Between a motor's rear bracket and its encoder cover there's a flat joint that has to keep hose water out, IP67. 8,000 a year.

Both rims are round, about 116.5 across, with a box on top that is at least 44 wide and ends 70 above the axis. The cover's inside is 102 across, and 37 wide in the box, up to 61.7 above the axis. In the bracket's box a hollow 35 wide runs up to 64.5. Leads pass through there and must stay free. Four M4 screws stand on a 118 circle, at 45 degrees to the box. They have plain heads with no seal of their own.

With the screws tight, the metal faces should be 0.8 mm apart, but no metal stop holds them there. Some oil mist gets about.

Sheet nitrile stands oil mist, and a flat outline like this comes off a steel-rule die for little tooling. 1 mm of soft sheet, about 50 Shore, is squeezed by 20% in the 0.8 gap. Four M4 screws can manage that without bending the rims much. Only the rubber stops them, though, and screws done up too hard would crush it past 20%. So they need a set torque, still to be found on the first motors: the one at which the cover sinks 0.2 mm from its first touch on the gasket.

The outline follows the rims and the opening follows the cover's inside, so the rubber doesn't narrow the leads' way into the cover. The band is 7.25 mm wide round the circle, 8.3 above the box's opening, where the bracket backs 5.5 of it, and 3.5 at its sides, which is the narrowest place and the first to watch in a leak test.

The screws go through 4.5 mm holes in four 11 mm ears. At least 5.7 mm of unbroken rubber lies inside each hole, so water that follows a screw stays outside the seal.

The part in OpenSCAD (millimetres):

```openscad
/* Cover gasket. */

$fn = 96;

CLEAR_4 = 4.5;
GASKET_T = 1;
BOLT_ANGLES = [45, 135, 225, 315];
CUP_D = 118;
BOX_W = 44;
BOX_TOP = 70;
BOX_R = 4;
BOX_WALL = 3.5;
EAR_PCD = 118;
EAR_D = 10;
CAP_D = 108;
CAP_WALL = 3;
CAP_TOP = 65.7;
CAP_ROOF = 5;
CAP_BORE = CAP_D - 2 * CAP_WALL;

eps = 0.01;

module at_ears() {
    for (a = BOLT_ANGLES)
        rotate(a) translate([EAR_PCD / 2, 0]) children();
}

// A circle with a box on top for a receptacle, and four ears of that diameter.
module keyhole(diameter, width, top, ears = 0) {
    offset(r = -2) offset(delta = 2) {
        circle(d = diameter, $fn = 360);
        offset(r = BOX_R) offset(delta = -BOX_R)
            translate([-width / 2, 0]) square([width, top]);
        if (ears > 0)
            at_ears() circle(d = ears);
    }
}

module cap_room() {
    keyhole(CAP_BORE, BOX_W - 2 * BOX_WALL, CAP_TOP - CAP_ROOF + 1);
}

module cover_gasket_outline() {
    difference() {
        keyhole(CUP_D - 1.5, BOX_W, BOX_TOP, EAR_D + 1);
        cap_room();
        at_ears() circle(d = CLEAR_4);
    }
}

linear_extrude(GASKET_T) cover_gasket_outline();
```
